Four lithium cells keep the robot's position counts while the power is off. A fitter changes them from behind the base, standing in a press line with gloves on. What we need is the lid over them, 400 a year.

The cells sit in a plastic holder whose flange is 74 by 80 mm, and nothing stands above that flange. A soft sponge gasket of the same outline lies on the flange. It is 2 mm thick and must be pressed to 1.2 mm all round. Two M4 threads lie behind the flange, on the centre line of the 80 mm length and 35 mm each way from the middle. The holder has screws of its own and stays put.

The compartment must keep out oil mist and splashes to IP54. Nothing stands on the lid, but tools will knock against it.

A flat lid is enough, because nothing stands above the flange and the gasket does the sealing. It is laser cut from 2 mm S235 steel, gets a small steel pad under each end, and is then powder coated. Steel takes knocks from tools better than a thin plastic lid, and needs no mould.

The outline matches the gasket, 74 by 80 mm with 5 mm corners, so the sponge is covered to its edge and no lip sticks out to catch on.

Two 4.5 mm holes, 70 mm apart, take the M4 screws. Two are few for a seal, but the sponge is soft, so a 2 mm sheet can hold it down along the sides between them. They also make a cell change quick: two screws out, lid off, and the holder stays where it is.

Under a plain lid, screws that are tightened hard would flatten the sponge, so that it may not seal after the next cell change. They would have to stop 0.8 mm past the point where the lid touches the sponge, at 0.7 mm a turn just over one turn each, which is easily missed in gloves. So a pad of 1.2 mm steel sheet, 20 mm long and 6.5 mm wide, lies under the lid round each screw hole, tacked on at both ends. It lands on the flange when the sponge is down to 1.2 mm. The coat is as thick on the pads as on the lid, so the step stays 1.2 mm.

The pads are long so that they spare the plastic flange. At 1 N m an M4 screw pulls with about 1.25 kN, which on a pad's 105 mm2 is 12 N/mm2. A sponge that has been pressed for years stays thinner than 2 mm and pushes back less, so a new one must go on with the new cells. Thread locker must hold the screws. The instructions for the cell change must say all three: 1 N m, a new sponge and thread locker.

The gasket's designer is asked for a slot of 26 by 7 mm round each M4 screw, in place of a round hole. It leaves room for the tacks, and 2.5 mm of sponge on the side of the cells. The flange itself lies on a second sponge of the same shape, which the screws would flatten through the flange. That one needs the same slots, with a loose pad of the same sheet, width and hole in each, which stays there under the holder. The loose pads are 25.5 mm long, so that they fill their slots and cannot slide across the threads while the lid is off.

The model, in FreeCAD:

```python
"""Battery cover. Its middle lies at x 30, y 28, its 80 mm length runs along y, and its underside, on the gasket, is at z 0."""

import FreeCAD as App
import Part
from FreeCAD import Vector

CLEAR = {2: 2.4, 3: 3.4, 4: 4.5, 5: 5.5, 6: 6.6, 8: 9, 10: 11}
BATTERY_AT = (30, 28)
Z = Vector(0, 0, 1)


def oblong(wide, high, r, thickness, x=0, y=0):
    plate = Part.makeBox(wide, high, thickness, Vector(x - wide / 2, y - high / 2, 0))
    corners = [e for e in plate.Edges if e.BoundBox.ZLength > thickness / 2]
    return plate.makeFillet(r, corners)


def slot(length, wide, x=0, y=0, z=0):
    r = wide / 2
    a, b = x - length / 2 + r, x + length / 2 - r
    return Part.Face(Part.Wire([
        Part.LineSegment(Vector(a, y - r, z), Vector(b, y - r, z)).toShape(),
        Part.Arc(Vector(b, y - r, z), Vector(b + r, y, z), Vector(b, y + r, z)).toShape(),
        Part.LineSegment(Vector(b, y + r, z), Vector(a, y + r, z)).toShape(),
        Part.Arc(Vector(a, y + r, z), Vector(a - r, y, z), Vector(a, y - r, z)).toShape(),
    ]))


BATTERY_BOLTS = [(BATTERY_AT[0], BATTERY_AT[1] + side * 35) for side in (-1, 1)]
BATTERY_FLANGE = (74, 80)
THICKNESS = 2
GASKET_SET = 1.2  # the sponge as squeezed
STOP_PAD = (20, 6.5)  # long and wide; tacked on at both ends, it stops the lid on the holder's flange

piece = oblong(*BATTERY_FLANGE, 5, THICKNESS, *BATTERY_AT)
pads = [slot(*STOP_PAD, x, y, -GASKET_SET).extrude(Z * GASKET_SET) for x, y in BATTERY_BOLTS]
piece = piece.multiFuse(pads).removeSplitter()
for x, y in BATTERY_BOLTS:
    piece = piece.cut(Part.makeCylinder(CLEAR[4] / 2, GASKET_SET + THICKNESS + 2, Vector(x, y, -GASKET_SET - 1)))

result = piece
Part.show(result)
```
